Design the point that a Rockwell tester presses into hardened steel and carbide with up to 1,471 N, then draws out again. With the tip as datum, the standard fixes a 120° cone with a tangent 0.2 mm radius, polished for at least 0.3 mm back; dents reach about 0.27 mm.

The point sits in a Ø4 mm pocket whose rim is 1.2 mm behind the tip and whose 140° conical floor ends 4 mm behind it. A metal bed fills the space between and takes whatever shape the buried part has. It must be at least 0.5 mm thick against the pocket and can bear about 290 MPa. Setting errors of 0.05 mm sideways and 0.05 mm in depth are to be expected. The yearly need is 5,000.

Diamond is far harder than carbide, so it keeps its 0.2 mm radius. Because the bed takes any shape, I buy a rough natural crystal, leave the buried part as it is, and have only the point ground and lapped after setting.

Bearing pressure sets the girdle. At Ø2.82 mm the force gives 1,471/6.26 = 235 MPa, inside the bed's limit, and 0.59 mm is left to the pocket wall. From the girdle the stone tapers both ways at 70° included. The lower taper rests in the bed and ends in a 0.4 mm radius, 0.62 mm from the pocket's floor at the closest. The upper one lets the bed close over the girdle, so the stone is held by shape when it is drawn out of the dent.

The 120° cone meets the upper taper at Ø1.5 mm, 0.40 mm behind the tip. The expected setting errors take off 0.08 mm, which still leaves 0.32 mm polished. The crystal stands on its fourfold axis, so its hard and soft directions repeat evenly round the cone.

The part in OpenSCAD (millimetres):

```openscad
// Diamond. The stone as lapped, about the middle of its girdle; all that is buried stays rough.

$fn = 96;

LENGTH = 27;
CONE_ANGLE = 120;
TIP_R = 0.2;
EXPOSED_D = 1.5;  // polished to 0.4 behind the tip; the standard asks 0.3
STONE_D = 3;  // where the two cones would meet; 2.8 over the rounded girdle
STONE_ANGLE = 70;  // included, at each end
STONE_FILLET = 0.4;

// Length over which a cone of that included angle widens by d.
function cone_height(d, angle) = d / 2 / tan(angle / 2);

// Points of an arc about [x, z], from angle a0 to a1.
function arc(x, z, r, a0, a1) =
    let (n = ceil($fn * (a1 - a0) / 360))
    [for (i = [0 : n]) let (a = a0 + (a1 - a0) * i / n) [x + r * cos(a), z + r * sin(a)]];

APEX_Z = LENGTH + TIP_R / sin(CONE_ANGLE / 2) - TIP_R;
EXPOSED_Z = APEX_Z - cone_height(EXPOSED_D, CONE_ANGLE);
GIRDLE_Z = EXPOSED_Z - cone_height(STONE_D - EXPOSED_D, STONE_ANGLE);

lower_z = -cone_height(STONE_D, STONE_ANGLE);

module diamond() {
    rotate_extrude()
        polygon(concat(
            // rounded lower end
            arc(0, lower_z + STONE_FILLET / sin(STONE_ANGLE / 2), STONE_FILLET,
                -90, -STONE_ANGLE / 2),
            // rounded girdle
            arc(STONE_D / 2 - STONE_FILLET / cos(STONE_ANGLE / 2), 0, STONE_FILLET,
                -STONE_ANGLE / 2, STONE_ANGLE / 2),
            // edge of the polished cone
            [[EXPOSED_D / 2, EXPOSED_Z - GIRDLE_Z]],
            // tip
            arc(0, APEX_Z - GIRDLE_Z - TIP_R / sin(CONE_ANGLE / 2), TIP_R,
                CONE_ANGLE / 2, 90)
        ));
}

diamond();
```
